- Ends a welding robot's forearm and carries the tilting tool head.
- Datum: wrist centre; x forward along the forearm, y along the tilt axis (mm).
- Rear: a 100 diameter plate at x −85, then the forearm. M6 screws at y ±11, z ±36; 4 mm dowels at (−27, 33) and (27, −33).
- Two gear shafts at y ±27: bearings 32 × 10 from x −56 forward, wheels 38 across behind them. Central shaft: bearing 16 × 5 from x −53.
- Head: 52 wide, 43 high, swings ±115°. Its front flange is 50 across.
- Each side: an 82.9 mm bevel wheel outside y ±32.5, behind a cover with an 85 pilot, an 85 × 1.5 O-ring round that pilot at the cheek's face, and eight M3 on a 94 circle, and a 4 mm wide seal, 50 outside at −y and 53 at +y, ending at y ±32.
- At most 120 across.
- Tilt torque 42 Nm; grease inside, spatter outside. 400 yearly.

Gears, seals and head all meet here inside 120 mm, so the piece is mostly seats joined by what metal is left. Ductile iron keeps those thin places tough when the torch hits something. A sand casting gives the two cheeks and the round root, and the rest is milled.

The cheeks are 102 mm round and 95 mm over their faces. Each is hollowed from outside for its bevel wheel, which leaves a thin wall to hold the seal. The throat is 55 mm wide, 1.5 mm clear of the head on each side. Its edges follow the head at ±115°, again with 1.5 mm, and widen further out for the flange.

Behind it, one pocket takes both spur wheels, with the three bearing seats in its floor, so all can be bored in one holding. The M6 screws are sunk to x −70 and reached through the throat. That leaves 15 mm under their heads.

CAD program (FreeCAD, mm):

```python
"""Wrist fork."""

import math
import FreeCAD as App
import Part
from FreeCAD import Vector

RANGES = {1: (-180, 180), 2: (-100, 110), 3: (-60, 65), 4: (-185, 185), 5: (-115, 115), 6: (-400, 400)}
NEAR, FAR = -1, 1  # the sign of y
LEAD = 0.5
CLEAR = {3: 3.4, 4: 4.5, 5: 5.5, 6: 6.6, 8: 9, 10: 11}  # clearance holes, ISO 273
SINK = {4: 8, 5: 10, 6: 11, 8: 16, 10: 18}  # counterbores
NOTCH, NOTCH_LENGTH = (2, 1), 3  # wide and deep; the sync marks of a joint face each other at its zero
CENTRE_BEARING = (8, 16, 5)
PINION_BEARING = (12, 32, 10)
TILT_SEAL = (40, 50, 4)
COLLAR_SEAL = (43, 53, 4)
TIGHT = 0.01
THIN_GROOVE = (2, 1.2)
RELIEF, RELIEF_DEPTH = 6, 1.5  # under a bearing in a blind seat, so that only its outer ring is held
WRIST_SPUR = (1, 18, 36)


def centres(stage):
    return stage[0] * (stage[1] + stage[2]) / 2


def tips(stage):
    """Outside diameters of pinion and wheel."""
    return stage[0] * (stage[1] + 2), stage[0] * (stage[2] + 2)


def polar(radius, angle, centre=(0, 0)):
    return centre[0] + radius * math.cos(math.radians(angle)), centre[1] + radius * math.sin(math.radians(angle))


def ring(circle, count, first=0, centre=(0, 0)):
    return [polar(circle / 2, first + 360 * k / count, centre) for k in range(count)]


def corners(length, width, centre=(0, 0)):
    return [(centre[0] + i * length / 2, centre[1] + j * width / 2) for i in (-1, 1) for j in (-1, 1)]


WRIST_R, WRIST_ROOT, FORK_R, FORK_HALF, FORK_BACK, FORK_GAP = 50, -85, 51, 47.5, 43, 27.5
FORK_SCREWS, FORK_SCREW_SEAT, FORK_DOWELS = corners(22, 72), -70, [(-27, 33), (27, -33)]
CROWN_ROOM = 85
CROWN_FLOOR = 32
ROOT_FRONT, GEAR_ROOM, CENTRE_SEAT, PINION_POCKET = -53, -56, -53, [(22, -33.5), (17.5, -31.6)]
WRIST_COVER_SCREWS = ring(94, 8, 22.5)
TILT_R = 21.5
CHEEK_SEALS = {NEAR: ("Tilt seal", TILT_SEAL), FAR: ("Collar seal", COLLAR_SEAL)}
GREASE_PLUG = 5
ROOT_PLUG_AT = (-68, 15)
FLANGE_D = 50
FORWARD = Vector(1, 0, 0)
BACKWARD = Vector(-1, 0, 0)


def slot(start, end, radius, depth):
    """A round-ended slot between two centres, extruded by the vector depth."""
    lengthwise = (end - start).normalize()
    across = lengthwise.cross(depth).normalize() * radius
    tip = lengthwise * radius
    wire = Part.Wire([
        Part.LineSegment(start + across, end + across).toShape(),
        Part.Arc(end + across, end + tip, end - across).toShape(),
        Part.LineSegment(end - across, start - across).toShape(),
        Part.Arc(start - across, start - tip, start + across).toShape(),
    ])
    return Part.Face(wire).extrude(depth)


def beside(spots, y, centre=(0, 0)):
    return [Vector(centre[0] + x, y, centre[1] + z) for x, z in spots]


def along(spots, x, rise=0):
    return [Vector(x, y, z + rise) for y, z in spots]


def hole(shape, spots, way, d, depth, lead=0):
    for spot in spots:
        shape = shape.cut(Part.makeCylinder(d / 2, depth, spot, way))
        if lead:
            shape = shape.cut(Part.makeCone(d / 2 + lead, d / 2, lead, spot, way))
    return shape


def seat(shape, spots, way, size, deeper=0):
    """A blind bearing seat with its lead-in and relief."""
    d, depth, relief, room = size
    shape = hole(shape, spots, way, d, depth + deeper, LEAD)
    return hole(shape, spots, way, relief, depth + deeper + room)


def mark(edge, inward):
    """Both ends of a notch that runs in from an edge."""
    return edge - inward, edge + inward * NOTCH_LENGTH


def notch(shape, ends, way):
    start, end = ends
    # starts 1 mm outside the surface
    return shape.cut(slot(start - way, end - way, NOTCH[0] / 2, way * (NOTCH[1] + 1)))


def tight_seat(bearing):
    """N7, where nothing else keeps a ball bearing's outer ring in its seat."""
    return bearing[0], bearing[1] - TIGHT, bearing[2]


LAYSHAFTS = [(side * centres(WRIST_SPUR), 0) for side in (NEAR, FAR)]
FORK_SWING = RANGES[5][1]  # the notch lets the tilt body swing so far each way
FORK_MARK = mark(Vector(FORK_R, FORK_GAP, 0), Vector(0, 1, 0))


def fork_notch():
    """Room for the tilt body, and further out for the flange, at both ends of the swing."""
    inner, outer = TILT_R + 1.5, FLANGE_D / 2 + 3.5
    upper = [polar(aside, FORK_SWING + 90, polar(out, FORK_SWING)) for out, aside in ((44, inner), (52, outer), (90, outer))]
    apex = (-inner / math.sin(math.radians(FORK_SWING)), 0)
    points = [apex, *[(x, -z) for x, z in upper], (60, -upper[-1][1]), (60, upper[-1][1]), *upper[::-1]]
    profile = Part.makePolygon(beside(points + points[:1], -FORK_GAP))
    block = Part.Face(profile).extrude(Vector(0, 2 * FORK_GAP, 0))
    upright = [e for e in block.Edges if abs(e.Vertexes[0].Y - e.Vertexes[-1].Y) > FORK_GAP]
    return block.makeFillet(4, upright)


def gear_room():
    start, end = along(LAYSHAFTS, WRIST_ROOT)
    return slot(start, end, tips(WRIST_SPUR)[1] / 2 + 1, FORWARD * (GEAR_ROOM - WRIST_ROOT))


def fork_casting():
    cheeks = Part.makeCylinder(FORK_R, 2 * FORK_HALF, Vector(0, -FORK_HALF, 0), Vector(0, 1, 0))
    length = -WRIST_ROOT - 8
    back = Part.makeBox(length, 2 * FORK_HALF, 2 * FORK_BACK, Vector(-length, -FORK_HALF, -FORK_BACK))
    root = Part.makeCylinder(WRIST_R, ROOT_FRONT - WRIST_ROOT, Vector(WRIST_ROOT, 0, 0), FORWARD)
    return cheeks.fuse(back).fuse(root).removeSplitter()


CENTRE_NEST = (*tight_seat(CENTRE_BEARING)[1:], CENTRE_BEARING[1] - RELIEF / 2, RELIEF_DEPTH)

fork = fork_casting()
fork = fork.cut(fork_notch())
fork = fork.cut(gear_room())
fork = hole(fork, along(LAYSHAFTS, GEAR_ROOM), FORWARD, *tight_seat(PINION_BEARING)[1:], LEAD)
for d, floor in PINION_POCKET:
    fork = hole(fork, along(LAYSHAFTS, GEAR_ROOM), FORWARD, d, floor - GEAR_ROOM)
fork = seat(fork, [Vector(GEAR_ROOM, 0, 0)], FORWARD, CENTRE_NEST, CENTRE_SEAT - GEAR_ROOM)
fork = hole(fork, beside([ROOT_PLUG_AT], WRIST_R), Vector(0, -1, 0), GREASE_PLUG, 14)
fork = notch(fork, FORK_MARK, BACKWARD)
fork = hole(fork, along(FORK_SCREWS, WRIST_ROOT), FORWARD, CLEAR[6], FORK_SCREW_SEAT - WRIST_ROOT)
fork = hole(fork, along(FORK_SCREWS, FORK_SCREW_SEAT), FORWARD, SINK[6], 35)
fork = hole(fork, along(FORK_DOWELS, WRIST_ROOT), FORWARD, 4, 7)
for side in (NEAR, FAR):
    inward = Vector(0, -side, 0)
    fork = hole(fork, [Vector(0, side * FORK_HALF, 0)], inward, CROWN_ROOM, FORK_HALF - CROWN_FLOOR)
    fork = hole(fork, [Vector(0, side * FORK_HALF, 0)], inward, CROWN_ROOM + 2 * THIN_GROOVE[1], THIN_GROOVE[0], LEAD)
    fork = hole(fork, [Vector(0, side * CROWN_FLOOR, 0)], inward, CHEEK_SEALS[side][1][1], CROWN_FLOOR - FORK_GAP + LEAD * (side == FAR), LEAD)  # the larger seat runs out in the throat
    fork = hole(fork, beside(WRIST_COVER_SCREWS, side * FORK_HALF), inward, 3, 8)

result = fork.removeSplitter()
Part.show(result)
```
